- Accordion bellows have a ridge between each two folds. This part carries the ridge round a corner of the rectangle. 64 per instrument, 192,000 a year.
- Datum: the sharp corner of the bellows' outline. The finished ridge is rounded to 10 mm there.
- On both sides, two fold boards glued back to back, 1.4 mm thick together, end 30 mm from the datum. Their outer edge is 0.6 mm inside the outline, and their glued band reaches 7 mm in.
- Leather (0.4 mm) is glued over each face from 3.5 mm inside the outline, and cloth (0.3 mm) from 15 mm along each side.
- A metal guard then clips over the corner. Its legs reach 19 mm, it is 4.5 mm deep, and its inner gap is 2.64 mm. It needs something solid to grip.
- Load: this corner's share of a 60 N pull, about 4 N.

The part continues the boards round the corner, so it takes their thickness and band. It is 1.4 mm card, which glues well to board, leather and cloth and gives the guard a firm core. Where both skins lie, the stack is 1.4 + 0.8 + 0.6 = 2.8 mm, so the guard's 2.64 mm gap pinches it by 0.16 mm.

The shape is a flat angle, 6.4 mm wide, from 0.6 to 7 mm inside the outline. Both legs end 30 mm from the corner and butt against the boards. That is 11 mm beyond the guard, so the joint is not under the guard's edge.

The outer corner has a 9.4 mm radius, which keeps the 0.6 mm margin round the bend. The inner corner has 3 mm.

At 192,000 a year the angles are nested on a strip and cut with a steel-rule die.

CAD program (CadQuery, mm):

```python
"""Corner card. Carries the lands round a corner and gives the guard a solid core; gussets and tapes are glued over its butts with the folds."""

import cadquery as cq

EDGE_R = 10
CARD = 0.7
TAPE = 0.3
GUARD = 0.3
CREST = GUARD + TAPE
LAND = 7
CARD_END = 30

CORNER_FLAT = cq.Plane((0, 0, 0), (0, 1, 1), (1, 0, 0))  # a ridge's corner, from the centre of its radius, with x and y along its sides

outer, inner, end = EDGE_R - CREST, EDGE_R - LAND, EDGE_R - CARD_END

plies = 2
amount = plies * CARD

result = (
    cq.Workplane(CORNER_FLAT)
    .workplane(offset=-amount / 2)
    .moveTo(end, outer)
    .lineTo(0, outer)
    .tangentArcPoint((outer, 0), relative=False)
    .lineTo(outer, end)
    .lineTo(inner, end)
    .lineTo(inner, 0)
    .tangentArcPoint((0, inner), relative=False)
    .lineTo(end, inner)
    .close()
    .extrude(amount)
)
```
